We need the part that closes the rear and lower rear of a small robot's body. Measure from the ground below the axle, on the centre plane: x sideways, y rearward, z up, in mm.

The body's side plates stand at x = ±28.5, and their edge slopes from about (y 8, z 78) to (23, 93). The frame offers a face at y = 24.5 with M2 threads at x ±9, z 115.3, and a rearward groove from z 77.4 to 79.5, 2.4 deep from y 0.6. The top cover starts at z 126.6.

A lead to each wheel passes the slope near x ±23, in a rubber grommet for a 5 mm hole and a 1.5 mm panel; its plug is already on. At z 126.2 leave room for a charging plug, 13 x 6.8, at x −7, and a switch, 10 x 5, at x 7. Flanges 7.4 across stand 0.8 proud inside the side plates at (24, 108.5). Battery and servos inside need air; there is no fan. Yearly need: 3,000.

The cover follows the body's edge with one upright wall, one slope and a short lip, so a single 5052-H32 sheet with two bends does it, at 46° and 44°. It is 1.52 mm thick, which suits the grommets and enters the frame's groove with 0.25 mm to spare above and below. The lip hooks in first, and two M2 screws hold the top. At 56.4 mm wide it has 0.3 mm on each side.

The grommet holes are open to the edge through 4 mm necks. A lead with its plug on can therefore slide in sideways.

Air enters through nine slots of 9 x 2.4 mm in the slope and leaves through nine more in the upright wall, at z 106. Notches in the edges clear the two flanges, the charging plug and the switch. All of these are cut by the laser before bending.

The part in CadQuery (millimetres):

```python
"""Back cover."""

import math
import cadquery as cq

M2_CLEAR = 2.3
ROCKER_PIVOT = (24, 108.5)
BUSH_FLANGE_D = 7.4
BACK_Y = 24.5
BACK_T, BACK_R, BACK_W, BACK_TOP_Z = 1.52, 1.6, 56.4, 126.2
BACK_KNEES, BACK_LIP_Y = [(BACK_Y, 94.5), (8.5, 79.2)], -1.4
BACK_SCREW_X = 9
BACK_SCREW_Z = 115.3
VENT, VENT_PITCH, VENT_COUNT, VENT_Z = (9, 2.4), 4, 9, 106  # air comes in through the slope, passes pack and servos, and leaves through the upright wall
GROMMET, GROMMET_X, GROMMET_NECK = (3, 5, 8, 1.5, 1.5), 22.7, 4  # bore, hole, flange, its thickness, panel
USB_X, SWITCH_X, USB_PLUG = -7, 7, (13, 6.8)  # room for the body of a USB-C plug
REAR_PORTS = [(USB_X, *USB_PLUG), (SWITCH_X, 10, 5)]

# x, z, width, height
BACK_NOTCHES = [
    *[(side * BACK_W / 2, ROCKER_PIVOT[1], 2.4, BUSH_FLANGE_D + 2) for side in (1, -1)],
    *[(x, BACK_TOP_Z, w, h) for x, w, h in REAR_PORTS],
]

(y0, z0), (y1, z1) = BACK_KNEES
SLOPE_MIDDLE, SLOPE_ANGLE = ((y0 + y1) / 2, (z0 + z1) / 2), math.atan2(z0 - z1, y0 - y1)
SLOPE = cq.Plane(
    origin=(0, *SLOPE_MIDDLE),
    xDir=(1, 0, 0),
    normal=(0, math.sin(SLOPE_ANGLE), -math.cos(SLOPE_ANGLE)),
)

# the bent sheet: lip, slope and upright wall
outer_knees = [
    (y0 + BACK_T, z0 - BACK_T * math.tan((math.pi / 2 - SLOPE_ANGLE) / 2)),
    (y1 + BACK_T * math.tan(SLOPE_ANGLE / 2), z1 - BACK_T),
]
band = [
    (BACK_LIP_Y, z1),
    (y1, z1),
    (y0, z0),
    (y0, BACK_TOP_Z),
    (y0 + BACK_T, BACK_TOP_Z),
    *outer_knees,
    (BACK_LIP_Y, z1 - BACK_T),
]
cover = cq.Workplane("YZ").polyline(band).close().extrude(BACK_W / 2, both=True)
for knees, radius in ((BACK_KNEES, BACK_R), (outer_knees, BACK_R + BACK_T)):
    for knee in knees:
        cover = cover.edges(cq.selectors.NearestToPointSelector((0, *knee))).fillet(radius)

# screw holes and vents in the upright wall
screws = (
    cq.Workplane("XZ", origin=(0, y0, BACK_SCREW_Z))
    .pushPoints([(BACK_SCREW_X, 0), (-BACK_SCREW_X, 0)])
    .circle(M2_CLEAR / 2)
    .extrude(-BACK_T)
)
wall_vents = (
    cq.Workplane("XZ", origin=(0, y0, VENT_Z))
    .rarray(VENT_PITCH, 1, VENT_COUNT, 1)
    .slot2D(*VENT, 90)
    .extrude(-BACK_T)
)
cover = cover.cut(screws).cut(wall_vents)

# vents in the slope
slope_vents = (
    cq.Workplane(SLOPE)
    .rarray(VENT_PITCH, 1, VENT_COUNT, 1)
    .slot2D(*VENT, 90)
    .extrude(BACK_T)
)
cover = cover.cut(slope_vents)

# the seat of each grommet, and the neck through which it comes in with its lead
seats = (
    cq.Workplane(SLOPE)
    .pushPoints([(GROMMET_X, 0), (-GROMMET_X, 0)])
    .circle(GROMMET[1] / 2)
    .extrude(BACK_T)
)
necks = (
    cq.Workplane(SLOPE)
    .pushPoints([(BACK_W / 2, 0), (-BACK_W / 2, 0)])
    .rect(BACK_W - 2 * GROMMET_X, GROMMET_NECK)
    .extrude(BACK_T)
)
cover = cover.cut(seats).cut(necks)

# notches in the edges of the upright wall
for x, z, w, h in BACK_NOTCHES:
    notch = (
        cq.Workplane("XZ", origin=(x, y0, z))
        .rect(w, h)
        .extrude(-BACK_T)
        .edges("|Y")
        .fillet(0.8)
    )
    cover = cover.cut(notch)

result = cover
```
